- Carries a tool case of up to 12.6 kg, full, in one bare hand.
- Fixed to a flat upright wall. From the middle between its fixings, two M4 raised countersunk screws (90°, heads 8.4 across) stand at x ±46.5 and go through the wall to nuts.
- Jerk: 300 N straight away from the wall, shared by both screws.
- Free room: 200 to either side, 60 out from the wall, 20 up and 40 down.
- It needn't fold or turn.
- Touched all day, indoors, dry to damp; it should look like brass.
- 3,000 a year.

A rigid bow has no pivots to wear or rattle. At 3,000 a year it is a zinc die casting, brass plated, which gives feet and grip in one piece.

The die parts along the bow's plane of symmetry. Oval sections and round feet fall away from that plane on both sides, so nothing is undercut. A slide forms the soles. The screw holes lie square to the die's pull and are drilled afterwards: 4.5 mm, countersunk to 8.4 mm so the heads sit in the feet.

The grip is 11.5 mm wide at the middle for the fingers and 7 mm thick, and narrows to 6.5 mm in the legs. The feet are 15 mm across and 3 mm high.

It stands 37 mm out, for finger room: 30 mm at the middle and 26 mm over a width of 113 mm. The four fingers of a large hand that should share 12.6 kg need about 85 mm. A bow between screws at x ±46.5, 27 mm out, would give 18 mm over a width of 46 mm, which takes only two. So the screws stand at x ±81, and the wall's designer is asked to move its two holes there from x ±46.5. 300 N at the middle of the 140 mm between its legs bends the grip with at most 300 × 140 / 4 = 10,500 N·mm. On an oval of 11.5 × 7 mm (π × 11.5 × 7² / 32 = 55 mm³) that is 190 MPa, and zinc yields at about 220 MPa; at 5 mm thick it could reach 370 MPa. The bow's strength at 300 N is to be tested.

CAD program (FreeCAD, mm):

```python
"""Handle, drawn lying on the wall: z points out of the wall and y up."""

import math

import FreeCAD as App
import Part
from FreeCAD import Vector

bolt_clear = 4.5
handle_pitch = 162  # the wall's holes, 93 apart, must move to match
foot_d, foot_h, foot_crown, foot_edge_r, neck_blend = 15, 3, 0.25, 2, 1
bolt_head = 8.4  # ISO 7047 M4
bow = [  # from the middle, from the wall, width, thickness
    # straight in the middle, with room for four fingers
    (0, 33.5, 11.5, 7), (33.5, 33.5, 11.5, 7), (45.5, 33, 11, 7), (56.5, 30, 9.5, 7),
    (64.5, 24.5, 7.5, 7), (69, 16, 6.5, 7), (72, 3.5, 8, 7), (76.5, -3, 11, 7)]


def handle_foot():
    slope = math.atan2(2 * foot_crown, foot_d / 2)
    arc_x = foot_d / 2 - foot_edge_r
    arc_z = foot_h + foot_crown - arc_x * math.tan(slope) - foot_edge_r / math.cos(slope)
    arc_end = math.pi / 2 - slope
    start, middle, end = [
        Vector(arc_x + foot_edge_r * math.cos(a), 0, arc_z + foot_edge_r * math.sin(a))
        for a in (0, arc_end / 2, arc_end)
    ]
    edge_round = Part.Arc(start, middle, end).toShape()
    sides = Part.makePolygon(
        [end, Vector(0, 0, foot_h + foot_crown), Vector(0, 0, 0), Vector(foot_d / 2, 0, 0), start]
    )
    profile = Part.Face(Part.Wire([edge_round] + sides.Edges))
    return profile.revolve(Vector(0, 0, 0), Vector(0, 0, 1), 360)


def handle_casting():
    rows = [(-x, *rest) for x, *rest in bow[:0:-1]] + bow
    points = [Vector(x, 0, out) for x, out, _, _ in rows]
    params = [0.0]  # chord length along the spine
    for p, q in zip(points, points[1:]):
        params.append(params[-1] + p.distanceToPoint(q))
    curve = Part.BSplineCurve()
    curve.interpolate(Points=points, Parameters=params)
    spine = curve.toShape()

    sections = []
    for point, t, (_, _, width, thick) in zip(points, params, rows):
        across = Vector(0, width / 2, 0)
        through = spine.tangentAt(t).cross(Vector(0, 1, 0)) * (thick / 2)
        if width >= thick:
            ellipse = Part.Ellipse(point + across, point + through, point)
        else:
            ellipse = Part.Ellipse(point + through, point - across, point)
        sections.append(Part.Wire(ellipse.toShape()))
    above_wall = Part.makeBox(
        2 * handle_pitch, handle_pitch, handle_pitch, Vector(-handle_pitch, -handle_pitch / 2, 0)
    )
    casting = Part.makeLoft(sections, True, False, False, 8).common(above_wall)

    left_foot = handle_foot().translated(Vector(-handle_pitch / 2, 0, 0))
    right_foot = left_foot.rotated(Vector(0, 0, 0), Vector(0, 0, 1), 180)
    casting = casting.fuse(left_foot).fuse(right_foot).removeSplitter()

    neck_edges = [
        e for e in casting.Edges
        if isinstance(e.Curve, Part.BSplineCurve) and 0.1 <= e.CenterOfMass.z <= foot_h + foot_crown
    ]
    return casting.makeFillet(neck_blend, neck_edges)


handle = handle_casting()
csk_h = (bolt_head - bolt_clear) / 2
for x in (-handle_pitch / 2, handle_pitch / 2):
    # room for the bolt heads above the countersinks
    handle = handle.cut(Part.makeCylinder(bolt_head / 2, foot_h, Vector(x, 0, foot_h)))
    handle = handle.cut(Part.makeCylinder(bolt_clear / 2, foot_h, Vector(x, 0, 0)))
    handle = handle.cut(
        Part.makeCone(bolt_clear / 2, bolt_head / 2, csk_h, Vector(x, 0, foot_h - csk_h))
    )

result = handle
Part.show(result)
```
